- Guides both fingers of a gripper without play. Datum: centre of the housing's front face; x forward, y along the travel, z up.
- Finger feet, 5.4 mm thick, slide centrally between its two sides, up to y ±13.8 with their end screws. Inside y ±3 they start at x 0.6.
- Four rows of crossed rollers, 1.5 mm, run at x 2.2, z ±2.9, between y 2.5 and 11.8 on each side. Up to 88 N per roller; preload 2 µm. Filled cages are pushed in from the ends.
- Housing: M1.6 tapped holes at y ±9.5, z ±5.6; two 1.2 mm dowels at y ±6.1, z 5.8, 3 mm proud.
- Behind the datum a well of 8 x 14.4 mm is free to 3.2 mm deep. Moving parts stay outside y ±3 there.
- The housing is 16.4 mm thick; the rail stays within that.
- 10,000 a year.

A preload of 2 µm can't survive two rails being placed by hand. Both sides are therefore one piece, and all four V flanks are ground in one holding, from a seat that is ground first.

I mould it in case-hardening steel. At 88 N a roller presses with about 2,200 MPa, so the raceways are case hardened. The sides measure 28 x 4.6 x 4.6 mm and stand 6.2 mm apart, which clears the feet by 0.4 mm each. The length covers the fingers even when open. A bridge 4 mm wide and 2.4 mm thick joins the sides. It reaches 2 mm into the housing's well and 0.4 mm in front of the datum, which leaves 0.2 mm to the feet.

The raceways flare at both ends to let the cages in. Two pockets, 3.6 mm deep, thin the metal in front of the bridge. Counterbores of 3 x 0.9 mm sink the screw heads. The dowel holes are 1.25 mm, for a slip fit, and appear on both sides so that the rail fits either way up.

CAD program (CadQuery, mm):

```python
"""Rail."""

import math
import cadquery as cq

SPOT_POINT = 118
LEAD_IN = 0.3  # where a pin, rod or roller goes in
BODY_L = 40.4
SLOT_W = 6.2
RAIL_L, RAIL_DEPTH, RAIL_H, RAIL_R = 28, 4.6, 4.6, 0.4
RAIL_Z = SLOT_W / 2
BRIDGE_W, BRIDGE_H, BRIDGE_T, BRIDGE_R = 4, 10.4, 2, 1  # joins the two sides behind the fingers
CORING_L, CORING_W, CORING_DEPTH, CORING_Z = 8.2, 1.7, 3.6, 5.8  # one pocket in front of each end of the bridge, where the moulding is thickest
GATE_MARK_D = 1.4  # the gate's stub is sunk with a drill's point
RAIL_SCREW_Y = 9.5
RAIL_SCREW_Z = 5.6
RAIL_HOLE, COUNTERBORE_D, COUNTERBORE_DEPTH = 1.8, 3, 0.9
DOWEL_D = 1.2
DOWEL_SLIP = 0.05
DOWEL_Y, DOWEL_Z = 6.1, 5.8  # 1.5 diameters or more from the rail's outer face, its raceway, pocket and counterbore
RACE_X, RACE_Z = 42.6, 2.9
ROLLER_D = 1.5
RACE_HALF = ROLLER_D / math.sqrt(2)
ROOT_W, ROOT_DEPTH = 0.5, 0.02  # relief for the grinding wheel in the root of a V
ENTRY_L, ENTRY_ANGLE = 0.5, 20  # flare at both ends of the rail's raceways
SIDES = (1, -1)


def point_length(d, angle):
    """Length of a drill's point."""
    return d / 2 / math.tan(math.radians(angle / 2))


def rail_races():
    """Both raceways over the rail's length, flared where the rollers come in."""
    flare = ENTRY_L * math.tan(math.radians(ENTRY_ANGLE)) * math.sqrt(2)
    centres = [(RACE_X - BODY_L, a * RACE_Z) for a in SIDES]
    races = (
        cq.Workplane("XZ")
        .pushPoints(centres)
        .polygon(4, 2 * RACE_HALF)
        .extrude(RAIL_L / 2, both=True)
    )
    roots = (
        cq.Workplane("XZ")
        .pushPoints(centres)
        .slot2D(2 * (RACE_HALF + ROOT_DEPTH), ROOT_W, 90)
        .extrude(RAIL_L / 2, both=True)
    )
    entry = (
        cq.Workplane("XZ", origin=(0, RAIL_L / 2, 0))
        .pushPoints(centres)
        .polygon(4, 2 * (RACE_HALF + flare))
        .extrude(2 * ENTRY_L, taper=ENTRY_ANGLE)
    )
    return races.union(roots).union(entry).union(entry.mirror("XZ"))


def rail_blank():
    """The twin rail as moulded. It seats on X = 0."""
    side = (
        cq.Workplane("XY")
        .box(RAIL_DEPTH, RAIL_L, RAIL_H)
        .edges()
        .fillet(RAIL_R)
        .translate((RAIL_DEPTH / 2, 0, RAIL_Z + RAIL_H / 2))
    )
    bridge = (
        cq.Workplane("YZ", origin=(-BRIDGE_T, 0, 0))
        .rect(BRIDGE_W, BRIDGE_H)
        .extrude(BRIDGE_T + RAIL_R)
        .edges("|X")
        .fillet(BRIDGE_R)
        .faces("<X")
        .edges()
        .chamfer(LEAD_IN)
    )
    front = cq.Workplane("YZ", origin=(RAIL_DEPTH, 0, 0))
    return (
        bridge.union(side)
        .union(side.mirror("XY"))
        .copyWorkplane(front)
        .pushPoints([(0, a * CORING_Z) for a in SIDES])
        .slot2D(CORING_L, CORING_W)
        .cutBlind(-CORING_DEPTH)
        .cut(rail_races())
        .copyWorkplane(front)
        .rarray(2 * RAIL_SCREW_Y, 2 * RAIL_SCREW_Z, 2, 2)
        .cboreHole(RAIL_HOLE, COUNTERBORE_D, COUNTERBORE_DEPTH)
    )


gate_mark = cq.Solid.makeCone(
    GATE_MARK_D / 2,
    0,
    point_length(GATE_MARK_D, SPOT_POINT),
    pnt=cq.Vector(RAIL_DEPTH / 2, 0, RAIL_Z + RAIL_H),
    dir=cq.Vector(0, 0, -1),
)

rail = (
    rail_blank()
    .copyWorkplane(cq.Workplane("ZY"))
    .rarray(2 * DOWEL_Z, 2 * DOWEL_Y, 2, 2)  # it fits either way up
    .cskHole(DOWEL_D + DOWEL_SLIP, DOWEL_D + DOWEL_SLIP + 2 * LEAD_IN, 90)
    .cut(cq.Workplane(obj=gate_mark))
)

result = rail
```
